- First gear of a small gearmotor, on the shaft of a 130-size brushed motor.
- Shaft: 2 mm diameter, ending 9.5 mm from the motor's front face, with a 2.15 mm straight knurl from 5.5 to 9 mm.
- Drives an acetal crown gear of 32 teeth at 4:1, module 0.5, 20° pressure angle. Crown teeth lie 7.7 to 8.7 mm from the motor's face; the crown's disc is 2.9 mm from the shaft's axis, and its tooth tips come as near as 1.65 mm.
- Fitted to the motor first, then pushed with it through a 6 mm hole in the closed gearbox.
- About 5,000 rpm, 0.8 mN m at stall before losses, greased once, no service.
- Quantity: 40,000 a year.

A 4:1 ratio on 32 crown teeth leaves eight teeth here, few enough for a standard involute to be undercut. A profile shift of 0.65 avoids that; about 0.53 is the least. With so much shift a full addendum would bring the flanks to a point before the tip, so the addendum is cut to 0.75 module and the tip keeps about 0.15 mm of land. The dedendum is deepened to 1.6 module, which keeps the roots 0.125 mm off the crown's tooth tips; at the usual 1.25 they would touch.

The outside diameter comes to 5.4 mm. It passes the 6 mm hole and stays 0.2 mm off the crown's disc.

The gear is moulded in nylon, which gives over the knurl without cracking and runs well on acetal. The bore is 1.95 mm for a press on the 2 mm shaft, with a lead-in at one mouth; 0.55 mm of wall remains under the roots. A length of 4.5 mm covers the whole knurl and the crown's tooth band.

The part in CadQuery (millimetres):

```python
"""Motor pinion. z = 0 is its end toward the motor, 5 mm from the motor's front face; z runs toward the shaft's end."""

import math
import cadquery as cq

push_fit = 0.05
lead_in = 0.3
module = 0.5
pressure_angle = 20
tooth_thinning = 0.05
pinion_teeth = 8
pinion_shift = 0.65
pinion_addendum = 0.75
pinion_dedendum = 1.6
pinion_l = 4.5
motor_shaft_d = 2


def polar(radius, angle):
    return radius * math.cos(angle), radius * math.sin(angle)


def half_tooth(teeth, shift, radius):
    """Half the angle that an involute tooth takes up at that radius."""
    alpha, pitch_r = math.radians(pressure_angle), module * teeth / 2
    roll = math.acos(min(pitch_r * math.cos(alpha) / radius, 1))
    thickness = module * (math.pi / 2 + 2 * shift * math.tan(alpha)) - tooth_thinning
    return thickness / 2 / pitch_r + math.tan(alpha) - alpha - math.tan(roll) + roll


def spur(teeth, shift, addendum=1, dedendum=1.25):
    """A spur gear's outline."""
    pitch_r = module * teeth / 2
    tip, root = pitch_r + module * (shift + addendum), pitch_r + module * (shift - dedendum)
    start = max(root, pitch_r * math.cos(math.radians(pressure_angle)))
    step = 2 * math.pi / teeth
    foot, flank, crest = [half_tooth(teeth, shift, r) for r in (start, (start + tip) / 2, tip)]
    gear = cq.Workplane("XY").moveTo(*polar(root, -foot))
    for k in range(teeth):
        middle = k * step
        if k > 0:
            gear = gear.lineTo(*polar(root, middle - foot))
        if start > root:
            gear = gear.lineTo(*polar(start, middle - foot))
        gear = (
            gear.threePointArc(polar((start + tip) / 2, middle - flank), polar(tip, middle - crest))
            .lineTo(*polar(tip, middle + crest))
            .threePointArc(polar((start + tip) / 2, middle + flank), polar(start, middle + foot))
        )
        if start > root:
            gear = gear.lineTo(*polar(root, middle + foot))
    return gear.close()


def bore(d, bottom, top):
    """A through bore with a lead-in at its lower mouth."""
    return (
        cq.Workplane("XZ")
        .polyline([(0, bottom), (d / 2 + lead_in, bottom), (d / 2, bottom + lead_in), (d / 2, top), (0, top)])
        .close()
        .revolve(360, (0, 0, 0), (0, 1, 0))
    )


pinion = (
    spur(pinion_teeth, pinion_shift, addendum=pinion_addendum, dedendum=pinion_dedendum)
    .extrude(pinion_l)
    .cut(bore(motor_shaft_d - push_fit, 0, pinion_l))
)

result = pinion
```
